Three equal arches, 150 a year, carry the body panels and an electrics deck of a driverless tractor. Measured up from the chassis rails and out from the centreline, the outside of the 4 mm panels runs upright at 785 mm to a height of 705, leans in to 733 at 1,000 and to 612 at 1,120, then goes level, until the roof rises clear of the arch towards the middle; each arch stands on foot plates 12 mm thick, takes M6 panel screws on both sides at heights of 225 (end arches only), 455, 530, 930 and 1,055 mm, and meets a 40 mm square cross-tube centred 651 mm up. A deck puts up to 50 kg on an arch, over rough ground, and the end arches also hold small brackets for nose and tail.

The arch has to follow the panels closely, so that each screw finds metal right behind the skin. A square tube gives them a flat face; a round one would touch along a line.

I take 40 × 40 × 3 mild steel tube and bend it in one plane, six bends with a single radius of 120 mm, so one die does them all. Between shoulder and eave about 65 mm stay straight, and the uppermost screw sits there. Welding the arch from mitred lengths would put six joints into each one.

A 3 mm wall gives an M6 thread only three turns, too few for panels that come off often. The ten holes are 9 mm, for rivet nuts. All three arches are drilled alike, although the middle one doesn't need its lowest pair; that costs two holes and saves a second version.

CAD program (build123d, mm):

```python
"""Hoop: one arch. x runs out from the centreline and z up from the ground; the top of the chassis rails is at z = FRAME_TOP."""

from build123d import *

WALL = 4
HALF = 785
WAIST = 1400
SHOULDER, EAVE = (733, 1695), (612, 1815)
ROOF_SEAM = 1670
DOOR_SEAM = 1180  # between side panel and door
FRAME_TOP = 695
RIVET_NUT = (9, 15, 6)
HOOP, HOOP_WALL, HOOP_R, HOOP_BEND, FOOT_T = 40, 3, 5, 120, 12


def symmetric(half):
    """Corners completed across u = 0."""
    return half + [(-c[0], *c[1:]) for c in reversed(half)]


def bore(places, d, depth):
    """Round holes from places (point, outward direction) into the piece that is being built."""
    add([Solid.make_cylinder(d / 2, depth + 3, Plane(Vector(p) + Vector(n) * 3, z_dir=-Vector(n))) for p, n in places], mode=Mode.SUBTRACT)


BODY_CORNERS = [Vector(HALF, FRAME_TOP + FOOT_T), Vector(HALF, WAIST), Vector(SHOULDER), Vector(EAVE), Vector(0, EAVE[1])]
BODY_NORMALS = [(b - a).normalized().rotate(Axis.Z, -90) for a, b in zip(BODY_CORNERS, BODY_CORNERS[1:])]
HOOP_HALF = [c - (m + n) * ((WALL + HOOP / 2) / (1 + m.dot(n))) for c, m, n in zip(BODY_CORNERS, BODY_NORMALS[:1] + BODY_NORMALS, BODY_NORMALS)]
HOOP_PATH = symmetric([(p.X, p.Y) for p in HOOP_HALF])


def on_body(band, z, ys, depth=0):
    """Screw places on both sides of the body, on that band of its section."""
    a, b, n = BODY_CORNERS[band], BODY_CORNERS[band + 1], BODY_NORMALS[band]
    p = a + (b - a) * ((z - a.Y) / (b.Y - a.Y)) - n * depth
    return [((s * p.X, y, p.Y), (s * n.X, 0, n.Y)) for s in (1, -1) for y in ys]


HOOP_HOLES = ((0, 920), (0, DOOR_SEAM - 30), (0, DOOR_SEAM + 45), (1, ROOF_SEAM - 45), (2, 1750))  # band, height

with BuildPart() as hoop:
    with BuildLine(Plane.XZ) as path:
        FilletPolyline(*HOOP_PATH, radius=HOOP_BEND)
    with BuildSketch(Plane((HOOP_PATH[0][0], 0, HOOP_PATH[0][1]))):
        RectangleRounded(HOOP, HOOP, HOOP_R)
        RectangleRounded(HOOP - 2 * HOOP_WALL, HOOP - 2 * HOOP_WALL, HOOP_R - HOOP_WALL, mode=Mode.SUBTRACT)
    sweep(path=path.line)
    bore([p for band, z in HOOP_HOLES for p in on_body(band, z, [0], WALL)], RIVET_NUT[0], HOOP_WALL + 1)

result = hoop.part
```
